The right front wheel of our toy crawler steers on this part; 200,000 a year. Datum: steering axis at wheel-axis height, x to the car's left, y rearward, z up, in mm.

The axle housing closes on it in two halves, from above and below. Their flat arms have inner faces at z ±7.7, are 2.8 thick and have 4.2 holes on the steering axis. It turns 24 degrees each way.

A stub axle runs in it toward -x: flange 9.8 diameter from 4.8 to 5.9, then an 8.2 journal to 16.5, where the wheel's hub begins. A drive cup, 10 in diameter, turns with the axle shaft but does not steer; it reaches in to x -2.2 and must stay clear at full lock.

The tie rod's eye is 3.2 thick with a 4.8 bore, centred at (2.4, -20, 2.7), and is held from below by a 2.3 mm washer-head screw. It pulls with 6 N. In a hard landing the wheel presses up with about 40 N at x -19.5, an estimate, and side knocks reach 20 N.

Because the housing closes from both sides, the kingpins can be part of the knuckle and no loose pins or screws are needed. I mould it in nylon, which is tough and slides well in the housing's holes.

The pins are 4 mm in diameter and end just inside the arms' outer faces. The wheel load makes 40 x 19.5 = 780 N mm. Over 18 mm between the pins that is 43 N each, about 11 MPa at the root.

The sleeve has two bores. The inner one, 12.1 mm at its mouth, clears the cup's corner, which swings out to 5.4 mm at lock. The outer one, 8.5 narrowing to 8.3 mm, carries the journal, and the shoulder between them holds the stub's flange. The sleeve's walls are about 1.4 mm.

The steering arm lies above the tie rod, 2.4 mm thick and about 6 mm wide in the direction of the pull. Its 4.6 mm stud passes through the rod's eye and takes the screw, so the eye turns on plastic and not on thread.

The model, in build123d:

```python
"""Right knuckle."""

from math import acos, atan2, cos, hypot, radians, sin, tan
from build123d import *

DRAFT = 1
FIT = 0.2
LEAD_IN = 0.4
PILOT_FLANGED = 1.85
KINGPIN_D = 4
FORK_IN = 7.7
FORK_OUT = 10.5
SLEEVE_END = 16.2
TRACK_ARM = (-2.4, -20)
ROD_Z = 2.7
ROD_PIN = 4.6
JOURNAL = 8.2
SIDES = (1, -1)


def outline(points, r=0):
    clockwise = sum(a[0] * b[1] - a[1] * b[0] for a, b in zip(points, points[1:] + points[:1])) < 0
    with BuildSketch() as sketch:
        Polygon(*(points[::-1] if clockwise else points), align=None)
        if r:
            fillet(sketch.vertices(), r)
    return sketch.sketch


def rect(x0, x1, y0, y1, r=0):
    return outline([(x0, y0), (x1, y0), (x1, y1), (x0, y1)], r)


def discs(points, d):
    with BuildSketch() as sketch:
        with Locations(*[tuple(p[:2]) for p in points]):
            Circle(d / 2)
    return sketch.sketch


def chain(*circles):
    """The outline of circles (x, y, d), each joined to the next by tangents."""
    with BuildSketch() as sketch:
        for (x0, y0, d0), (x1, y1, d1) in zip(circles, circles[1:]):
            along, off = atan2(y1 - y0, x1 - x0), acos((d0 - d1) / 2 / hypot(x1 - x0, y1 - y0))
            ends = [(x0, y0, d0, -off), (x1, y1, d1, -off), (x1, y1, d1, off), (x0, y0, d0, off)]
            Polygon(*[(x + d / 2 * cos(along + a), y + d / 2 * sin(along + a)) for x, y, d, a in ends], align=None)
        for x, y, d in circles:
            with Locations((x, y)):
                Circle(d / 2)
    return sketch.sketch


def pad(sketch, z0, z1, mode=Mode.ADD, draft=DRAFT, on=Plane.XY):
    """Extrudes a sketch from z0 to z1. It narrows on the way by the draft, or widens if that is negative."""
    high, solids = abs(z1 - z0), []
    start, end = (z1, z0) if draft < 0 else (z0, z1)
    for face in sketch.faces():
        if draft < 0:
            face = Face(face.outer_wire().offset_2d(high * tan(radians(-draft)), kind=Kind.INTERSECTION))
        solid = Solid.extrude_taper(face, (0, 0, high), abs(draft)) if draft else Solid.extrude(face, (0, 0, high))
        solids.append(on.offset(start) * (solid if end > start else solid.mirror(Plane.XY)))
    add(solids, mode=mode)


def pocket(sketch, z0, z1, draft=0, on=Plane.XY):
    pad(sketch, z0, z1, Mode.SUBTRACT, draft, on)


def holes(points, d, z0, z1, draft=0, on=Plane.XY):
    pocket(discs(points, d), z0, z1, draft, on)


def spin(profile, mode=Mode.ADD, on=Plane.XY):
    """Revolves a profile of (radius, height) about the plane's normal."""
    add(on * Solid.revolve(Plane.XZ * outline(profile).face(), 360, Axis.Z), mode=mode)


def track_arm_plan():
    return chain((3.4, -5, 6.4), (*TRACK_ARM, 5.8))


def knuckle_bore():
    return [(0, -10), (6.05, -10), (6.05, 0), (5.95, 6), (JOURNAL / 2 + 0.17, 6), (JOURNAL / 2 + 0.06, SLEEVE_END), (0, SLEEVE_END)]


sx = -1

top, tip, under = FORK_IN - FIT, FORK_OUT - 0.1, ROD_Z + 1.9
with BuildPart() as part:
    spin([(0, 0), (top - 0.05, 0), (top - 0.05, 7.2), (5.8, 7.9), (5.6, SLEEVE_END), (0, SLEEVE_END)], on=Plane.YZ)
    for side in SIDES:
        pad(chain((0, 0, 7), (3, 0, 7)), side * 6.05, side * top, draft=0)
        spin([(0, side * top), (KINGPIN_D / 2, side * top), (KINGPIN_D / 2, side * (tip - LEAD_IN)), (KINGPIN_D / 2 - LEAD_IN, side * tip), (0, side * tip)])
        with PolarLocations(0, 2, 45, 180):
            pocket(rect(-1.3, 1.3, -0.4, 0.4), side * FORK_OUT, side * (FORK_OUT - 1))
    pad(track_arm_plan(), under, top - 0.5, draft=0)
    pad(track_arm_plan() & rect(0, 7, 0.05 - top, 0), 0, under, draft=0)
    pad(discs([TRACK_ARM], ROD_PIN), under, ROD_Z - 1.9, draft=0.5)
    holes([TRACK_ARM], PILOT_FLANGED, 0, top)
    spin(knuckle_bore(), Mode.SUBTRACT, Plane.YZ)
    if sx < 0:
        mirror(about=Plane.YZ, mode=Mode.REPLACE)

result = part.part
```
